The gas ballast valve of a vacuum pump lets in 0.4 m³/h of damp room air and shuts when the pump's pressure rises; this piece is its body, housing a 4 mm ball on a spring 3.2 mm across and 6 mm long as fitted. Heights count from the top of the holder below, which has an M8 × 1 thread 11.5 mm deep: a sheet roof lies between 13 and 14.5 mm, its opening coming within 6.5 mm of the valve's axis, and the jet that closes the body must sit above that roof. The jet has a 10 mm hexagon and an M6 × 0.75 thread 7.5 mm long, against whose end the ball seals; the yearly need is 1,500.

Ball and spring need a straight room between the jet and the holder, with a way out below. The body is turned from 10 mm hexagon brass, which cuts cleanly and stands damp air. Across its corners the hexagon measures 11.5 mm, so it passes the roof opening with 0.7 mm to spare.

**Room.** It is 16.5 mm deep: 7.5 mm for the jet's thread, 3 mm for the ball and 6 mm for the spring. Its 5.25 mm diameter is also the tapping size for M6 × 0.75. Round the ball it leaves 9 mm² for air, against 4.9 mm² in the 2.5 mm way below. The spring is wider than that way, so it stands on the floor.

**Outside.** The body is 20 mm high, which puts the jet 5.5 mm above the roof. A turned neck, 8.5 mm wide and 2.5 mm high, keeps the two hexagons apart for two spanners. The 10 mm stud has a relief under the hexagon, so that it seats flat.

The part in FreeCAD (millimetres):

```python
"""Ballast body."""

import math
import FreeCAD as App
import Part
from FreeCAD import Vector


def polar(r, angle):
    return r * math.cos(math.radians(angle)), r * math.sin(math.radians(angle))


M6_FINE = (6, 0.75)
M8_FINE = (8, 1)
BALLAST_AF = 10
BALLAST_L = 20
BALLAST_STUD = 10
BALLAST_WAY = 2.5
BALLAST_NECK = (8.5, BALLAST_L - 2.5)  # diameter, foot
BALLAST_TAP = (M6_FINE[0], 9)  # diameter, depth
BALL_ROOM = (5.25, 16.5)


def rod(d, z0, z1):
    return Part.makeCylinder(d / 2, abs(z1 - z0), Vector(0, 0, min(z0, z1)))


def hexagon(af, z0, z1):
    points = [Vector(*polar(af / math.sqrt(3), 60 * k), z0) for k in range(6)]
    return Part.Face(Part.makePolygon(points + points[:1])).extrude(Vector(0, 0, z1 - z0))


def drill(d, depth):
    return rod(d, BALLAST_L, BALLAST_L - depth)


def relief(size):
    """Diameter and width of the groove in which a thread runs out."""
    return round(size[0] - 1.5 * size[1], 1), round(4 * size[1]) / 2


def stud(size, shoulder, tip):
    d, w = relief(size)
    start = shoulder + math.copysign(w, tip - shoulder)
    threaded = rod(size[0], start, tip)
    tip_edges = [e for e in threaded.Edges if abs(e.CenterOfMass.z - tip) < 0.01]
    threaded = threaded.makeChamfer((size[0] - d) / 2, tip_edges)
    return rod(d, shoulder, start).fuse(threaded)


body = hexagon(BALLAST_AF, 0, BALLAST_NECK[1])
body = body.fuse(rod(*BALLAST_NECK, BALLAST_L))
body = body.fuse(stud(M8_FINE, 0, -BALLAST_STUD)).removeSplitter()
body = body.cut(drill(*BALLAST_TAP))
body = body.cut(drill(*BALL_ROOM))
body = body.cut(rod(BALLAST_WAY, -BALLAST_STUD - 1, BALLAST_L + 1))

result = body.removeSplitter()
Part.show(result)
```
